- Last gear of a positioning drive; turns its hollow output shaft.
- Measure forward from the shaft's 22 mm shoulder, which the gear is pushed against.
- Shaft seat: ground to 18.04 h6; the shaft is hollow, 14.2 mm inside.
- Driving pinion: 20 teeth, module 0.8, 20°, no profile shift, from 0.3 to 8 mm, at 21.6 mm centres. Ratio 1.7:1.
- Another wheel sweeps past in front, its rear face at 8 mm.
- The housing's wall is 15 mm from the shaft's axis.
- 3.2 Nm rated, 4.8 Nm peak at the shaft, plus seal drag; 100 rpm, reversing.
- Grease-lubricated, closed chamber.
- 3,000 needed per year.

34 teeth of module 0.8 give the ratio and measure 28.8 mm over the tips, which leaves 0.6 mm to a wall 15 mm from the axis. A width of 7 mm keeps 1 mm from the wheel in front, and 6.7 mm of it meets the pinion.

At the peak the teeth carry 4.8 / 0.0136 = 353 N. The contact pressure is about 190 × 2.5 × √(353 / (6.7 × 16) × 1.59) = 1,090 MPa, too much for soft steel, so I hob the gear from 16MnCr5 and case-harden it.

A key would cut into a shaft wall of only 1.9 mm. The wheel is pressed on instead: its 18 mm bore is ground to H6 after hardening, for up to 0.04 mm of interference. Between bore and tooth roots stand 3.6 mm of steel to hold that pressure. Chamfers of 0.3 mm at both ends of the bore start it straight. Otherwise it is a plain disc.

The part in FreeCAD (millimetres):

```python
"""Output wheel. Z runs backward along the shaft, and the shaft's 22 mm shoulder is at Z = 31.7."""

from math import acos, cos, degrees, pi, radians, sin, tan

import FreeCAD as App
import Part
from FreeCAD import Vector

LEAD_IN = 0.3
STAGES = {1: (0.4, 16, 64, 0.3), 2: (0.5, 17, 51, 0.4), 3: (0.6, 17, 40, 0.4), 4: (0.8, 20, 34, 0)}  # module, pinion, wheel, shift
PRESSURE_ANGLE, BACKLASH = 20, 0.03  # each gear's teeth are thinner by this
WHEEL_Z = {1: (25.8, 29.8), 2: (13, 17), 3: (19.2, 23.7), 4: (24.7, 31.7)}  # gears that overlap pass each other at 1 mm
WHEEL_BORE = {1: 7, 2: 8.5, 3: 12, 4: 18}
SHAFT = (0, 0)


def toward(point, length, angle):
    return Vector(point[0] + length * cos(radians(angle)), point[1] + length * sin(radians(angle)), 0)


def turned(*points):
    """A solid of revolution about Z through (r, z)."""
    section = Part.makePolygon([Vector(r, 0, z) for r, z in points + points[:1]])
    return Part.Face(section).revolve(Vector(0, 0, 0), Vector(0, 0, 1), 360)


def tip_diameter(module, teeth, shift):
    return module * (teeth + 2 + 2 * shift)


def spline(points):
    curve = Part.BSplineCurve()
    curve.interpolate(points)
    return curve.toShape()


def gear_face(module, teeth, shift):
    """Involute teeth, the first on +X."""
    alpha, pitch = radians(PRESSURE_ANGLE), module * teeth / 2
    base, tip, root = pitch * cos(alpha), tip_diameter(module, teeth, shift) / 2, pitch - module * (1.25 - shift)
    involute = lambda a: tan(a) - a
    half = (module * (pi / 2 + 2 * shift * tan(alpha)) - BACKLASH) / (2 * pitch) + involute(alpha)
    width = lambda r: degrees(half - involute(acos(min(base / r, 1))))
    start = max(base, root)
    radii = [start + (tip - start) * f for f in (0, 0.1, 0.3, 0.6, 1)]
    edges = []
    for k in range(teeth):
        a = 360 * k / teeth
        up, down = ([toward(SHAFT, r, a + s * width(r)) for r in radii] for s in (-1, 1))
        feet = [toward(SHAFT, root, a + turn) for turn in (-width(start), width(start), 180 / teeth, 360 / teeth - width(start))]
        if start > root:
            edges.append(Part.LineSegment(feet[0], up[0]).toShape())
        edges += [spline(up), Part.Arc(up[-1], toward(SHAFT, tip, a), down[-1]).toShape(), spline(down)]
        if start > root:
            edges.append(Part.LineSegment(down[0], feet[1]).toShape())
        edges.append(Part.Arc(*feet[1:]).toShape())
    return Part.Face(Part.Wire(edges))


def wheel_teeth(stage):
    module, _, teeth, shift = STAGES[stage]
    return module, teeth, -shift


def bore_through(d, z0, z1, edge=LEAD_IN):
    r = d / 2
    return turned((0, z0), (r + edge, z0), (r, z0 + edge), (r, z1 - edge), (r + edge, z1), (0, z1))


stage = 4

z0, z1 = WHEEL_Z[stage]
gear = gear_face(*wheel_teeth(stage)).translated(Vector(0, 0, z0)).extrude(Vector(0, 0, z1 - z0))
gear = gear.cut(bore_through(WHEEL_BORE[stage], z0, z1))

result = gear
Part.show(result)
```
